A standing robot's skeleton is made of steel tubes, 32 mm outside with 2 mm walls, and this piece joins a tube's end squarely to a flat plate: at the foot of both legs and at both ends of the spine. From the tube's axis, the plates have M8 screws on a 60 mm circle at 45° to straight ahead; at the legs cables run up the tube's middle, and a boot is held by two M4 screws 25 mm before and behind the axis. A push on the figure's shoulder puts up to 66 N m of bending on one joint; the robot works indoors, and 200 pieces a year are wanted.

The joint must carry 66 N m and keep a tall tube upright, so I weld it. That calls for mild steel, the same as the tube.

The flange is turned from bar, 80 mm across and 8 mm thick. Its socket, 32.2 mm wide and 5 mm deep, is bored square to the face and centres the tube. Its 0.2 mm of play would let the tube lean by over 2°, 4 mm in every 100 mm of height, so a jig holds the tube upright for welding. Below the socket a 26 mm bore passes the cables and leaves a ledge for the tube's end.

Four 9 mm holes take the M8 screws. Bending along a diagonal is the worst: it pulls one screw with 66 / 0.06 = 1.1 kN, which is little for M8. Two M4 threads, cut right through, hold the boot; at the spine they stay empty, and one piece serves all four places.

Zinc plating comes after welding, because zinc would spoil the weld.

The part in build123d (millimetres):

```python
"""Tube flange."""

import math
from build123d import *

TUBE_D = 32
FLANGE_D, FLANGE_T, FLANGE_PCD, FLANGE_SOCKET, FLANGE_BORE = 80, 8, 60, 5, 26
BOOT_SCREW_Y = 25
Z = Vector(0, 0, 1)
BOTH = (1, -1)
CLEARANCE = {2: 2.4, 2.5: 2.9, 3: 3.4, 4: 4.5, 5: 5.5, 6: 6.6, 8: 9}
PITCH = {2: 0.4, 2.5: 0.45, 3: 0.5, 4: 0.7, 5: 0.8, 6: 1, 8: 1.25}


def sin(degrees):
    return math.sin(math.radians(degrees))


def cos(degrees):
    return math.cos(math.radians(degrees))


def corners(x, y):
    return [(a * x, b * y) for a in BOTH for b in BOTH]


def on_circle(d, angle=45):
    """Four places on a circle, mirrored about both axes."""
    return corners(d / 2 * cos(angle), d / 2 * sin(angle))


def outline(points, r=0):
    """A flat face through points, its corners rounded by r where the sides leave room."""
    points, edges, ends = [Vector(p) for p in points], [], []
    for a, b, c in zip(points[-1:] + points, points, points[1:] + points[:1]):
        u, v = (a - b).normalized(), (c - b).normalized()
        angle = u.get_angle(v) / 2
        back = min(r * cos(angle) / sin(angle), 0.48 * (a - b).length, 0.48 * (c - b).length) if angle < 89 else 0
        ends.append((b + u * back, b + v * back))
        edges.append([Edge.make_tangent_arc(b + u * back, -u, b + v * back)] if back else [])
    face = Face(Wire([e for k, arc in enumerate(edges) for e in (*arc, Edge.make_line(ends[k][1], ends[(k + 1) % len(ends)][0]))]))
    return face if face.normal_at().Z > 0 else -face


def turned(profile, plane=Plane.XY, r=0):
    """A profile of (radius, z) points revolved about the plane's normal."""
    return plane * Solid.revolve(Plane.XZ * outline(profile, r), 360, Axis.Z)


def join(*solids):
    add(list(solids), clean=False)


def cut(*solids):
    for solid in solids:
        add(solid, mode=Mode.SUBTRACT, clean=False)


def hole(at, along, d, depth, **more):
    """A drilled hole. more: tap and tap_depth, ream, countersink."""
    return dict(at=list(Vector(at)), along=list(Vector(along)), d=d, depth=depth, **more)


def tapped(at, along, size, depth, through=False):
    return hole(at, along, round((size - PITCH[size]) * 20) / 20, depth + (3 if through else 3.5) * PITCH[size], tap=size, tap_depth=depth + through * 2 * PITCH[size])


def drill(holes):
    """Cuts a list of holes; threads are plain, at their major diameter."""
    bits = []
    for h in holes:
        r, depth = h["d"] / 2, h["depth"]
        size, reach = (h["tap"] / 2, h["tap_depth"]) if "tap" in h else (h.get("ream", h["d"]) / 2, depth)
        sink = h.get("countersink", 2 * size) / 2
        mouth = [(sink, 0), (size, sink - size)] if sink > size else [(size, 0)]
        bits.append(turned([(0, 0), *mouth, (size, reach), *([(r, reach), (r, depth)] if reach < depth else []), (0, depth + 0.6 * r)], Plane(h["at"], z_dir=h["along"])))
    cut(*bits)


FLANGE = ((FLANGE_BORE / 2, 0), (FLANGE_D / 2 - 0.5, 0), (FLANGE_D / 2, 0.5), (FLANGE_D / 2, FLANGE_T - 0.5), (FLANGE_D / 2 - 0.5, FLANGE_T), (TUBE_D / 2 + 0.6, FLANGE_T), (TUBE_D / 2 + 0.1, FLANGE_T - 0.5),
          (TUBE_D / 2 + 0.1, FLANGE_T - FLANGE_SOCKET), (FLANGE_BORE / 2, FLANGE_T - FLANGE_SOCKET))


def flange_holes():
    return [*(hole((x, y, FLANGE_T), -Z, CLEARANCE[8], FLANGE_T + 1) for x, y in on_circle(FLANGE_PCD)), *(tapped((0, s * BOOT_SCREW_Y, FLANGE_T), -Z, 4, FLANGE_T, True) for s in BOTH)]


with BuildPart() as flange:
    join(turned(FLANGE))
    drill(flange_holes())

result = flange.part
```
